Each wheel station on our transfer cart has a service window in the side wall, and it needs a removable cover. The window is 720 x 244 mm with 8 mm corner radii, in a wall 6 mm thick. From the window's centre, M6 threads sit at ±335 along and ±85 up, in tabs that lie against the wall's inner face.

The cover must finish flush with the outside of the wall, screw heads included, because people and loads brush past. It carries nothing but the odd knock. Fitters take it off by hand. 80 a year, indoors.

Flush with a 6 mm wall and seated on tabs at its inner face means a 6 mm plate. S235 is enough for knocks, and laser cutting needs no tool.

The plate is 717 x 241 mm, which leaves a 1.5 mm gap all round. The 6.6 mm holes let it shift only 0.3 mm on its screws, so it can't touch the window's edge. The corner radius is 6.5 mm, so the gap stays even round the corners.

Four countersinks, 13.44 mm across at 90 degrees, sink M6 heads level with the face. They go about 3.4 mm deep and leave 2.6 mm of plate under the cone. All outer edges, front and back, are chamfered 0.5 mm because hands hold them. The panel is painted like the wall.

The panel has no grip of its own: it lies flush, and fingers don't fit in a 1.5 mm gap. It is steel and weighs 8.1 kg, so fitters draw it out with a hand magnet, and then hold it by its edges. With the screws off it stands on the window's lower edge, and the magnet has only friction to beat, which is less than the panel's weight of 80 N. A magnet with a handle, rated at 300 N, does that through the paint, and one goes with each cart's tools. It is put on before the last screw comes out, so that the panel can't tip onto the fitter's feet.

CAD program (build123d, mm):

```python
"""Side panel. Lies flush in its window, and is drawn out with a hand magnet."""

from build123d import *

WALL_T = 6
WINDOW_L = 720
WINDOW_H = 244
SEAM = 1.5  # gap round each flush panel and cover
EDGE_BREAK = 0.5  # chamfer on the cut edges that a hand meets
TAB_Y = 335
TAB_SCREW_Z = 85
PANEL_SINK = 13.44  # ISO 10642 head, M6
CLEAR = {3: 3.4, 4: 4.5, 5: 5.5, 6: 6.6, 8: 9, 10: 11, 12: 13.5, 16: 17.5, 20: 22}


def four(x, y):
    return [(-x, -y), (x, -y), (-x, y), (x, y)]


PANEL_HOLES = four(TAB_Y, TAB_SCREW_Z)


def edges_at(piece, *heights):
    return ShapeList(edge for z in heights for edge in piece.edges().filter_by_position(Axis.Z, z - 0.01, z + 0.01))


def break_edges(plate, *heights, welded_ends=False):
    """Chamfers the outline and the openings of a flat piece, on its faces at these heights. Ends that are welded stay square."""
    box, inset = plate.part.bounding_box(), EDGE_BREAK if welded_ends else -EDGE_BREAK
    chamfer(edges_at(plate, *heights).filter_by_position(Axis.X, box.min.X + inset, box.max.X - inset), EDGE_BREAK)


with BuildPart() as panel:
    with BuildSketch():
        RectangleRounded(WINDOW_L - 2 * SEAM, WINDOW_H - 2 * SEAM, 8 - SEAM)
    extrude(amount=WALL_T)
    break_edges(panel, 0, WALL_T)
    with Locations(*[(x, y, WALL_T) for x, y in PANEL_HOLES]):
        CounterSinkHole(CLEAR[6] / 2, PANEL_SINK / 2, counter_sink_angle=90)

result = panel.part
```
